An underwater manipulator slews about an upright 40 mm pin held in two plates; this is the lower one, lying flat on a 19 mm aluminium shelf. Under the slewing pin the shelf has a 60 mm hole, which takes the cap, 56 mm across, on the pin's lower end. With the slewing axis as datum and x forward, a 30 mm pin at (−250, 56) anchors the slewing cylinder. That pin enters from below and has a head 40 mm across and 5 mm thick. M16 bolts at (−85, −50), (−245, −50) and (−150, 105) go down through spacers and this plate into the shelf, and must take 2 kN·m of slewing torque. At worst the slewing pin presses sideways with 54 kN and the anchor pin with 13 kN. It works in sea water, and 24 are needed a year.

The large forces lie in the plate's own plane, and the shelf carries the arm's weight, so a flat profile is enough: 15.88 mm 6061, laser cut and painted. Its bolted faces are masked bare, so that the zinc anodes on the vehicle's frame protect it through the shelf. The outline wraps the five holes like a band, and a window in the middle removes metal that carries little.

The slewing pin's hole is reamed to 40 mm. At 54 kN its bearing pressure is 85 MPa, and the 16 mm of metal left round it carries about 106 MPa.

The plate lies on the shelf, so the anchor pin's head has to be sunk. A counterbore, 41 mm across and 5.3 mm deep, takes it from below. The head is 5 mm thick: in a counterbore of just 5 mm, with an error of 0.1 mm on each, it could stand 0.2 mm proud and hold the plate off the shelf. The extra 0.3 mm gives the pin that much more end play, which does no harm. The remaining 10.6 mm bears the 13 kN at 41 MPa.

The bolt holes are 16.27 mm, not the usual 17.5. The bolts take the slewing torque in shear, about 7 kN each, and a loose hole could let the arm's base shift at a reversal if the clamping slackened.

The part in build123d (millimetres):

```python
"""Base foot plate."""

import math
from types import SimpleNamespace as Sizes
from build123d import *

UP = (0, 0, 1)
DOWN = (0, 0, -1)
PX = (1, 0, 0)
PY = (0, 1, 0)
THICK_PLATE = 15.88
BASE_BLOCK_BOLTS, BASE_POST, BASE_BOLT_HOLE = ((-85, -50), (-245, -50)), (-150, 105), 16.27  # 41/64 inch: the bolts take the azimuth torque in shear
SLEW_BUSH = Sizes(name="Slew", bore=40, od=44, l=26, rim=53, flange=2)  # the arm's flanged bush on the slewing pin; only its bore, the pin's diameter, is used here
SLEW_D = SLEW_BUSH.bore
HEAD_T = 5
HEAD_ROOM = 0.3  # so that the anchor pin's head can't lift the plate off the shelf, with errors of 0.1 mm on head and counterbore
YOKE_R = 36
AZIMUTH_ANCHOR = (-250, 56)
MEDIUM_EYE = Sizes(name="Medium", pin=30, bush=34, d=48, w=20, head=40)  # the slewing cylinder's eye; only its pin and that pin's head are used here
BELOW = (Align.CENTER, Align.CENTER, Align.MAX)


def spot(at, way=UP, across=None):
    """A place whose z points along way, and whose x along across."""
    return Plane(origin=at, z_dir=way, x_dir=across or (PY if abs(way[0]) > 0.9 else PX)).location


def polar(r, degrees):
    return r * math.cos(math.radians(degrees)), r * math.sin(math.radians(degrees))


def drill(places, d, depth):
    """Holes that go down from each place."""
    with Locations(*places):
        Cylinder(d / 2, depth, align=BELOW, mode=Mode.SUBTRACT)


def lobed(*lobes):
    """The outline that a band takes round circles (x, y, radius), given anticlockwise."""
    ways = []
    for (x0, y0, r0), (x1, y1, r1) in zip(lobes, lobes[1:] + lobes[:1]):
        ways.append(math.degrees(math.atan2(y1 - y0, x1 - x0) - math.acos((r0 - r1) / math.hypot(x1 - x0, y1 - y0))))

    def rim(k, degrees):
        x, y, r = lobes[k % len(lobes)]
        return Vector(x, y) + Vector(*polar(r, degrees))

    with BuildSketch(mode=Mode.PRIVATE) as outline:
        with BuildLine():
            for k, way in enumerate(ways):
                if lobes[k][2]:
                    ThreePointArc(rim(k, ways[k - 1]), rim(k, ways[k - 1] + (way - ways[k - 1]) % 360 / 2), rim(k, way))
                Line(rim(k, way), rim(k + 1, way))
        make_face()
    return outline.sketch


def base_plate():
    front, rear = BASE_BLOCK_BOLTS
    with BuildPart() as plate:
        with BuildSketch():
            add(lobed((0, 0, YOKE_R), (*BASE_POST, 18), (*AZIMUTH_ANCHOR, 30), (*rear, 26), (*front, 26)))
            add(lobed((-95, 5, 14), (-150, 50, 14), (-205, 25, 14), (-205, 0, 14)), mode=Mode.SUBTRACT)
            Circle(SLEW_D / 2, mode=Mode.SUBTRACT)
        extrude(amount=THICK_PLATE)
        drill([Pos(*AZIMUTH_ANCHOR, THICK_PLATE)], MEDIUM_EYE.pin, THICK_PLATE)
        drill([Pos(*p, THICK_PLATE) for p in (front, rear, BASE_POST)], BASE_BOLT_HOLE, THICK_PLATE)
    return plate.part


with BuildPart() as plate:
    add(base_plate())
    drill([spot((*AZIMUTH_ANCHOR, 0), DOWN)], MEDIUM_EYE.head + 1, HEAD_T + HEAD_ROOM)

result = plate.part
```
